- Carries the gearmotor, gears and clutch that swing a robot's arms, as one unit lowered into the hull.
- Datum: the arm shaft's axis and the motor's mounting face; "out" is away from the motor.
- Motor: 27 mm ahead, 32 mm across; pilot 19 mm; four M3 threads at ±9.2 mm; 8 mm shaft reaching 27.2 mm out.
- Pinion: 20 mm across, 8.8 to 20.8 mm out. Its gear: 38 mm across, 9.8 to 19.8 mm out. A spring pack, 32 mm across, follows to 34 mm.
- Shaft bearing: 26 mm outside, 0.5 to 5.5 mm out.
- Encoder head: motor side, 16 mm behind the axis, two M2.5 screws at ±6 mm height.
- The hull offers a pad 18.5 mm below the axis to stand on.
- Room: 20 mm up, but 16.5 mm from 15 mm behind the axis on; 48 mm ahead; 23 mm behind, where an antenna's stud and the clips of the leads begin.
- Tooth force: 1.06 kN. Grease must stay off nearby leads.
- 300 a year.

Gear centres, motor and bearing must keep their places under 1.06 kN, so all seats are cut in one milled block of 6061-T6. At 300 a year no casting tool is needed.

A 6 mm wall carries the motor's pilot, its four screws and the shaft bearing, all bored from one side. The pinion's middle stands 14.8 mm out from the motor. Left free, the tooth force would bend the gearhead's shaft with 15.7 N m. A second cheek, also 6 mm thick, therefore holds the shaft's outer end in a 10 mm bore for a plain bush. It starts 0.4 mm beyond the pinion.

Wall, front web and a 2.6 mm rear shield stand between the gears and the leads; the cheek covers only the pinion's end. The large gear reaches 19 mm above the axis, so a wall level with the web, at 16 mm, would end 3 mm too low and let grease pass over it to the leads. From 14 mm ahead of the axis to 14 mm behind, the wall therefore rises to 19.5 mm, which leaves 0.5 mm of the room above it.

A 5 mm foot and the web take three M3 screws from above. Two dowel holes 55 mm apart set the position, so the unit goes back true after service.

CAD program (FreeCAD, mm):

```python
"""Flipper bracket, in the robot's coordinates: the arm shaft's axis lies at y = 92, z = 77.5, the motor's mounting face at x = 24.5; +x is out, -y ahead, +z up."""

from math import acos, sin, tan
import FreeCAD as App
import Part
from FreeCAD import Vector

wheel_r, wheelbase = 77.5, 184  # the wheelbase is 23 pitches of a stock belt
axle_z, axle_y = wheel_r, wheelbase / 2
dowel_size = (3, 10)
small_bearing = (17, 26, 5)
slip = 0.03
small_seat = small_bearing[1] + 0.02
module = 1
gear_teeth = 36
pinion_teeth = 18
gear_centres = module * (gear_teeth + pinion_teeth) / 2
flipper_motor_y = axle_y - gear_centres
flipper_motor_d = 32
flipper_pilot_d = 19
flipper_motor_screws = [(x, y) for x in (-9.2, 9.2) for y in (-9.2, 9.2)]
bracket_x, bracket_t, bracket_z, bracket_front, bracket_rear, bracket_foot = 24.5, 6, 59, 46, 114.6, (3, 82.5, 5)  # foot: x, y, thickness
cheek_x, cheek_r, cheek_bush, web_y, web_floor = 45.7, 7.3, (10, 6), 52.5, 66.5  # the cheek carries the outer end of the motor's shaft
shield_y = 112  # wall, web and shield stand between the gears and the leads
wall_rise = (14, 19.5)  # the wall hides the top of the large gear: reach ahead of and behind the axis, height above it
bracket_screws, web_screw, bracket_dowels = [(8, 87.5), (8, 107)], (42, 49.2), [(8, 97.2), (35, 49.2)]
head_y, head_screws = 108, (-6, 6)
clearance = {2: 2.2, 2.5: 2.9, 3: 3.4, 4: 4.5}

bracket_face = App.Placement(Vector(bracket_x, 0, 0), App.Rotation(Vector(0, 1, 0), Vector(0, 0, 1), Vector(1, 0, 0)))


def disc(d, y, z, start, end):
    """A cylinder along x, from start to end."""
    return Part.makeCylinder(d / 2, end - start, Vector(start, y, z), Vector(1, 0, 0))


def block(x, y, z):
    return Part.makeBox(x[1] - x[0], y[1] - y[0], z[1] - z[0], Vector(x[0], y[0], z[0]))


def outline(points):
    """A face through corners (x, y) or (x, y, radius)."""
    stops = []
    for before, (x, y, *r), after in zip(points[-1:] + points, points, points[1:] + points[:1]):
        here = Vector(x, y, 0)
        if r:
            a = (Vector(before[0], before[1], 0) - here).normalize()
            b = (Vector(after[0], after[1], 0) - here).normalize()
            half = acos(a.dot(b)) / 2
            middle = (a + b).normalize()
            stops.append([here + a * (r[0] / tan(half)), here + middle * (r[0] / sin(half) - r[0]), here + b * (r[0] / tan(half))])
        else:
            stops.append([here])
    edges = []
    for s, t in zip(stops, stops[1:] + stops[:1]):
        if len(s) == 3:
            edges.append(Part.Arc(*s).toShape())
        if (s[-1] - t[0]).Length > 1e-6:
            edges.append(Part.LineSegment(s[-1], t[0]).toShape())
    return Part.Face(Part.Wire(edges))


bracket_wall, bracket_top, cheek_end, head_room = bracket_x + bracket_t, axle_z + flipper_motor_d / 2, cheek_x + cheek_bush[1], 6.2

cheek = [(flipper_motor_y + 2.5, bracket_z), (flipper_motor_y + 11.3, axle_z + 15, cheek_r), (web_y, axle_z + 1.5, 5.2)]
cheek_face = outline([(bracket_front, bracket_z), *cheek, (web_y, bracket_top), (bracket_front, bracket_top)])
cheek_face.Placement = bracket_face

bracket = block((bracket_x, bracket_wall), (bracket_front, bracket_rear), (bracket_z, bracket_top))
bracket = bracket.multiFuse([
    block((bracket_x, bracket_wall), (axle_y - wall_rise[0], axle_y + wall_rise[0]), (bracket_z, axle_z + wall_rise[1])),
    block((bracket_foot[0], bracket_x), (bracket_foot[1], shield_y), (bracket_z, bracket_z + bracket_foot[2])),
    block((bracket_wall, cheek_end), (shield_y, bracket_rear), (bracket_z, bracket_top)),
    cheek_face.extrude(Vector(cheek_end - bracket_x, 0, 0)),
]).removeSplitter()

pocket = outline([(bracket_wall, web_y, 3.2), (cheek_x, web_y, 3.2), (cheek_x, axle_y), (bracket_wall, axle_y)])
pocket.translate(Vector(0, 0, web_floor))
bracket = bracket.cut(pocket.extrude(Vector(0, 0, bracket_top - web_floor))).removeSplitter()

holes = [
    disc(flipper_pilot_d, flipper_motor_y, axle_z, bracket_x, bracket_wall),
    disc(cheek_bush[0], flipper_motor_y, axle_z, bracket_wall, cheek_end),
]
for y, z in flipper_motor_screws:
    holes.append(disc(clearance[3], flipper_motor_y + y, axle_z + z, bracket_x, bracket_wall))
    holes.append(disc(head_room, flipper_motor_y + y, axle_z + z, bracket_wall, cheek_end))
holes.append(disc(small_seat, axle_y, axle_z, bracket_x, bracket_wall))  # the bearing floats here; the flipper hubs locate the shaft
for z in head_screws:
    holes.append(disc(2.5, head_y, axle_z + z, bracket_x, bracket_wall))
for x, y in bracket_screws + [web_screw]:
    holes.append(Part.makeCylinder(clearance[3] / 2, bracket_top - bracket_z, Vector(x, y, bracket_z)))
for x, y in bracket_dowels:
    holes.append(Part.makeCylinder((dowel_size[0] + slip) / 2, bracket_foot[2] + 1, Vector(x, y, bracket_z)))

result = bracket.cut(holes).removeSplitter()
Part.show(result)
```
